A folding propeller blade swings on this pivot. The hub below has a round seat, 10 mm in diameter and 2.5 deep. Above it come an 18 mm gap and then a 3 mm plate with a 10 mm hole on the same axis. The gap holds the blade's eye, 16 mm thick with a 10.3 mm bore, between two 1 mm PTFE washers. An M6 screw runs down the axis into the hub, and its flange, 13.6 mm across, presses on the plate to set the blade's friction. That squeeze must be limited, and the screw must not be bent. The blade pulls sideways with up to 4 kN. The pivot is exposed to rain, and 1440 a year are needed.

To keep the screw out of bending, the sleeve must reach into both the hub and the plate, so that it carries the pull at both ends. The supports are then about 20.7 mm apart, with the load spread over the blade's 16 mm. The moment is 2000 N x (10.3 - 4) mm = 12.6 N m. A tube of 9.95 x 6.2 mm has a section modulus of 82 mm³, which gives 154 MPa. Stainless 303 takes that, turns cleanly and doesn't rust against the blade.

The outside is 0.05 mm under the seats, so it assembles by hand with little play. The 6.2 mm bore clears the screw.

From the seat's floor to the plate's top is 23.5 mm. The sleeve is 23.3 long, so the screw can press the washers by 0.2 mm before its flange meets steel. Chamfers of 0.3 mm lead it into both holes.

CAD program (build123d, mm):

```python
"""Blade sleeve."""

from functools import cache
from build123d import *

ROOT_T = 16
HUB_T = 10
WASHER_T = 1
PLATE_T = 3
HUB_H = HUB_T + 2 * WASHER_T + ROOT_T
BLADE_SLEEVE_BORE = 6.2
BLADE_SLEEVE_D = 10
BLADE_SLEEVE_SEAT = 2.5
BLADE_SLEEVE_PLAY = 0.05
BLADE_SLEEVE_EDGE = 0.3
LOW = (Align.CENTER, Align.CENTER, Align.MIN)
BLADE_SLEEVE_R, BLADE_SLEEVE_L = (BLADE_SLEEVE_D - BLADE_SLEEVE_PLAY) / 2, BLADE_SLEEVE_SEAT + HUB_H - HUB_T + PLATE_T - 0.2


@cache
def make_blade_sleeve():
    with BuildPart() as p:
        Cylinder(BLADE_SLEEVE_R, BLADE_SLEEVE_L, align=LOW)
        chamfer(p.edges().filter_by(GeomType.CIRCLE), BLADE_SLEEVE_EDGE)
        Hole(BLADE_SLEEVE_BORE / 2)
    return p.part


result = make_blade_sleeve()
```
